The contact spring of each breaker pole sits in a tubular cage. Design the piece that closes the cage's rear end and couples it to the insulating drive rod.

Zero is the shoulder inside the cage, and distances run outward.

- **Cage:** 65 mm bore up to the shoulder, then M72 x 1.5 from 3 to 12 mm, where the cage ends.
- **Spring:** 42 mm inside, 64 mm outside. It presses outward on the tail with 4.4 kN.
- **Drive rod's fork:** slot 21.4 mm wide, tips at 17 mm, root at 53 mm. A 16 mm cross pin lies at 35 mm, with 0.03 mm of play in its holes.
- **Access:** before the pin goes in, a 10 mm hexagon key must pass along the axis to a screw inside the cage.

Opening pulls with up to 40 kN, estimated and still to be tested. The closing blow should go into the fork's root and not through the pin. Life is 10,000 operations in dry air; we build 900 a year.

The tail is a threaded disc with a tongue, in one piece of 42CrMo4. It is turned, then the tongue is milled and its cross hole drilled, and last reamed in the fork.

The disc is 12 mm thick. It screws against the cage's shoulder, closes the end flush and gives the spring its seat. The thread is set in anaerobic locker, because the fork holds the tail but not the cage, which could otherwise unscrew itself.

A 36 mm shank carries the tongue, 21 mm thick for the fork's 21.4 mm slot. Its tip lies at 53 mm, on the fork's root, so the closing blow passes face to face. That holds only if tip and root meet within the pin's 0.03 mm of play; otherwise the pin takes the blow. Made apart, each to 0.1 mm, the two can be 0.2 mm out. So the cross hole is at first only drilled, to 15.5 mm, as the model below shows it. Before the tail goes into the cage, the hole is reamed to 16 mm through the fork's own holes, with the tip pressed against the root. The 0.25 mm left on each side covers those 0.2 mm. The two parts are marked on one side and stay a pair. At the tongue's other end its shoulder stands 0.5 mm clear of the fork's tips, so that only the root bears.

A 12 mm bore runs right through, because a 10 mm hexagon measures 11.5 mm over its corners. It crosses the pin's hole and costs bearing area: 16 × 21 − π/4 × 12² = 223 mm² remain of 336, so the pin presses with 40,000 / 223 = 179 MPa. Beside the hole the tongue sees 40,000 / 375 = 107 MPa. The pressure at the pin is what needs the strong steel.

CAD program (FreeCAD, mm):

```python
"""Cage tail. It lies along y: the shoulder inside the cage, the brief's zero, is at y = -511, and outward is -y."""

import math
import FreeCAD as App
import Part
from FreeCAD import Vector

X, Y = Vector(1, 0, 0), Vector(0, 1, 0)
OVERTRAVEL = 15
CAGE_MOUTH = -302
CAGE_THREAD = 72
CAGE_CAP_T = 12
PLUNGER_COLLAR_T = 12
KEY_WAY = 12
CONTACT_SPRING = dict(outside=64, wire=11, coils=10, free=194, fitted=150)  # 2.9 to 4.4 kN
BUFFER_L = 20
CONTACT_SPRING_AT = CAGE_MOUTH - CAGE_CAP_T - OVERTRAVEL - BUFFER_L - PLUNGER_COLLAR_T
CAGE_FLOOR = CONTACT_SPRING_AT - CONTACT_SPRING["fitted"]
LIVE_PIN_AT = -546
PIN_D = 16
PIN_HOLE_D = PIN_D - 0.5  # as drilled; reamed to PIN_D through the fork's own holes, with the tip on the fork's root
TONGUE_T = 21
FORK_END = 18
TAIL_SHOULDER = FORK_END + 0.5  # clear of the fork's tips
OPERATING_ROD_D = 36


def about(size, middle=0):
    return middle - size / 2, middle + size / 2


def tongue_cheeks(pin_at, shoulder):
    """What is milled away beside a tongue."""
    return [
        Part.makeBox(20, 2 * shoulder, 2 * OPERATING_ROD_D, Vector(side - 10, pin_at - shoulder, -OPERATING_ROD_D))
        for side in about(TONGUE_T + 20)
    ]


def tongue(rod, pin_at, shoulder):
    """Two flats and a cross hole on the end of a rod that lies along y; the pin lies along x."""
    for cheek in tongue_cheeks(pin_at, shoulder):
        rod = rod.cut(cheek)
    return rod.cut(Part.makeCylinder(PIN_HOLE_D / 2, 2 * TONGUE_T, Vector(-TONGUE_T, pin_at, 0), X))


def cage_tail_blank():
    end, back, tail_r = LIVE_PIN_AT - FORK_END, CAGE_FLOOR - CAGE_CAP_T, OPERATING_ROD_D / 2
    bore_r, flange_r = KEY_WAY / 2, CAGE_THREAD / 2
    chamfer, fillet, flange_chamfer = 2, 3, 1

    fillet_start = Vector(tail_r, back - fillet, 0)
    fillet_end = Vector(tail_r + fillet, back, 0)
    reach = fillet * math.sqrt(0.5)
    fillet_middle = Vector(tail_r + fillet - reach, back - fillet + reach, 0)

    rod_side = Part.makePolygon([
        Vector(bore_r, end, 0),
        Vector(tail_r - chamfer, end, 0),
        Vector(tail_r, end + chamfer, 0),
        fillet_start,
    ])
    root = Part.Arc(fillet_start, fillet_middle, fillet_end).toShape()
    flange_side = Part.makePolygon([
        fillet_end,
        Vector(flange_r - flange_chamfer, back, 0),
        Vector(flange_r, back + flange_chamfer, 0),
        Vector(flange_r, CAGE_FLOOR - flange_chamfer, 0),
        Vector(flange_r - flange_chamfer, CAGE_FLOOR, 0),
        Vector(bore_r, CAGE_FLOOR, 0),
        Vector(bore_r, end, 0),
    ])
    profile = Part.Face(Part.Wire(rod_side.Edges + [root] + flange_side.Edges))
    return profile.revolve(Vector(0, 0, 0), Y, 360)


result = tongue(cage_tail_blank(), LIVE_PIN_AT, TAIL_SHOULDER)
Part.show(result)
```
